- Holds a downward-looking camera, its light and its diffuser on a moving placement head.
- Datum: the centre of the diffuser's lower face.
- Camera: a 32 mm square board, holes on 28 mm, its back 26 mm above the datum, lens down, plug on top. Light: a ring board 49 mm across and 1.6 mm thick, starting 9.9 mm up. Diffuser: 49.5 mm across, pinned by a 2.2 mm tapping screw from each side, 5.5 mm up.
- The head encloses it: a wall 28 mm in front, with two M3 screws 13 mm either side of centre and 17 mm up; a cheek 29 mm to the left, with an M5 screw 4 mm forward of centre and 16 mm up; another cheek 29.5 mm to the right. Both cheeks begin 8 mm up, above the heads of the diffuser's screws.
- Above: a beam 37 mm up, and the head's belt wall 34 mm up, from the centre to 8 mm behind it. Two belt clamps come down to 31 mm, from 20 mm outward on each side and up to 13.5 mm behind centre.
- It shakes with the head at up to 400 mm/s.
- One for each of 100 machines a year.

Space decides the shape: a block 58 x 56 mm fills the gap between the cheeks and the front wall, leaving 0.5 mm on the right to slide it in. The inside is a stepped well, entered from below. A 50 mm bore takes diffuser and light ring, and a 34 mm square above it takes the camera. The camera rests on four corner posts, so its board touches nothing else. A 12 mm wide opening leads the cables out through the top.

The block is 32 mm high. Its top meets the belt wall with no gap and ends 3 mm under the beam. Its top is cut down by 3.5 mm at both sides to clear the belt clamps.

The screws pull in two directions, two to the front and one to the left, so the block is seated on two faces and cannot rattle. All three go into metal inserts, set where the walls are 11 or 12 mm thick. It is a PETG print, made on its closed end.

CAD program (build123d, mm):

```python
"""Camera housing. The top camera's; its origin is the middle of the diffuser's face, and it looks down."""

from build123d import *

WALL_IN, WALL_OUT = 14, 22  # the wall that holds a belt's ends, from the bar's middle
CLAMP_AT = 27
CLAMP_T = 5.5
HEAD_BACK = -14
Z_CHEEK = (205, 231)
CHEEK_IN = 29
TOP_CAMERA_Y, Z_TOP_CAMERA, CAMERA_BOLT = 14, 197, (10, 213)
CAMERA_SCREW_X = 13
Z_CAMERA_SCREWS = 214
DIFFUSER_D, DIFFUSER_H = 50, 9.9
DIFFUSER_SCREW = (29, -5.5)  # seat and depth of the two screws that pin it from the sides
RING_SCREW = 20.5
RING_PLUG_Y = 19.5
PCB = 1.6
CAMERA_HOLES = 28
CAMERA_DEPTH = 26
CAMERA_PLUG_Y = 12.5
PILOT = {2.2: 1.8, 2.9: 2.3}
INSERT = {3: 4, 5: 6}  # length of the heat-set inserts
RIGHT = (1, 0, 0)
REAR = (0, 1, 0)
UP = (0, 0, 1)
DOWN = (0, 0, -1)
BASE = (Align.CENTER, Align.CENTER, Align.MIN)
CUT = Mode.SUBTRACT
BOTH = (-1, 1)


def span(half, middle=0):
    return middle - half, middle + half


def corners(across, along=None):
    return [(i * across / 2, j * (along or across) / 2) for i in BOTH for j in BOTH]


def block(xs, ys, zs, mode=Mode.ADD):
    with Locations(tuple(sum(v) / 2 for v in (xs, ys, zs))):
        Box(*(abs(v[1] - v[0]) for v in (xs, ys, zs)), mode=mode)


def boss(d, start, way, length, mode=Mode.ADD):
    with Locations(Plane(start, z_dir=way)):
        Cylinder(d / 2, length, align=BASE, mode=mode)


def hole(d, start, way, depth):
    boss(d, start, way, depth, CUT)


def outline(points, plane=Plane.XY):
    """A sketch through (u, v) or (u, v, corner radius)."""
    with BuildSketch(plane) as sketch:
        Polygon(*[p[:2] for p in points], align=None)
        for u, v, radius in (p for p in points if len(p) == 3):
            fillet(sketch.vertices().sort_by_distance((u, v, 0))[0], radius)
    return sketch.sketch


def oblong(us, vs, radius=None):
    return [(u, v, radius) if radius else (u, v) for u, v in ((us[0], vs[0]), (us[1], vs[0]), (us[1], vs[1]), (us[0], vs[1]))]


def prism(way, points, between, mode=Mode.ADD, bevel=0):
    """An outline extruded along x (points are y, z), y (x, z) or z (x, y); bevel breaks the edges of both end faces."""
    low, high = sorted(between)
    plane = {RIGHT: Plane.YZ.offset(low), REAR: Plane.XZ.offset(-low), UP: Plane.XY.offset(low)}[way]
    solid = extrude(outline(points, plane), high - low, dir=way, mode=Mode.PRIVATE).solid()
    if bevel:
        faces = solid.faces().sort_by(Axis((0, 0, 0), way))
        solid = solid.chamfer(bevel, None, faces[0].edges() + faces[-1].edges())
    add(solid, mode=mode)


def countersink(d, mouth, way, size=0.5):
    with Locations(Plane(mouth, z_dir=way)):
        Cone(d / 2 + size, d / 2, size, align=BASE, mode=CUT)


def insert_hole(size, mouth, way):
    hole(size + 1, mouth, way, INSERT[size] + 2)
    countersink(size + 1, mouth, way, 0.3)


def camera_well(frame, mouth):
    """Seats for diffuser, light ring and camera. frame: the middle of the diffuser's face, z along the view, y toward the leads; the well begins mouth behind that face."""
    floor = -CAMERA_DEPTH - 3
    with Locations(frame):
        hole(DIFFUSER_D, (0, 0, 0), DOWN, DIFFUSER_H + PCB)
        countersink(DIFFUSER_D, (0, 0, -mouth), DOWN)
        block(span(17), span(17), (floor, 0), CUT)
        for x, y in corners(CAMERA_HOLES):
            block(span(3, x), span(3, y), (floor, -CAMERA_DEPTH))
            hole(PILOT[2.2], (x, y, -CAMERA_DEPTH), DOWN, 6)
        for side in BOTH:
            hole(PILOT[2.2], (side * RING_SCREW, 0, -DIFFUSER_H - PCB), DOWN, 6)
            hole(PILOT[2.2], (0, 0, DIFFUSER_SCREW[1]), (side, 0, 0), DIFFUSER_SCREW[0])
        block(span(6), (CAMERA_PLUG_Y - 3, RING_PLUG_Y + 3.5), (-55, -DIFFUSER_H), CUT)  # the leads' way


top, half = Z_CHEEK[1] - Z_TOP_CAMERA, TOP_CAMERA_Y - HEAD_BACK
with BuildPart() as housing:
    prism(UP, oblong(span(CHEEK_IN), span(half), 8), (2, top))
    camera_well(Rot(0, 180, 0), 2)
    for side in BOTH:
        insert_hole(3, (side * CAMERA_SCREW_X, -half, Z_CAMERA_SCREWS - Z_TOP_CAMERA), REAR)
        block((side * (CLAMP_AT - 7.5), side * CHEEK_IN), (WALL_IN - TOP_CAMERA_Y - 0.5, WALL_OUT + CLAMP_T - TOP_CAMERA_Y + 0.5), (top - 3.5, top), CUT)  # clears the belt clamp
    insert_hole(5, (-CHEEK_IN, CAMERA_BOLT[0] - TOP_CAMERA_Y, CAMERA_BOLT[1] - Z_TOP_CAMERA), RIGHT)

result = housing.part
```
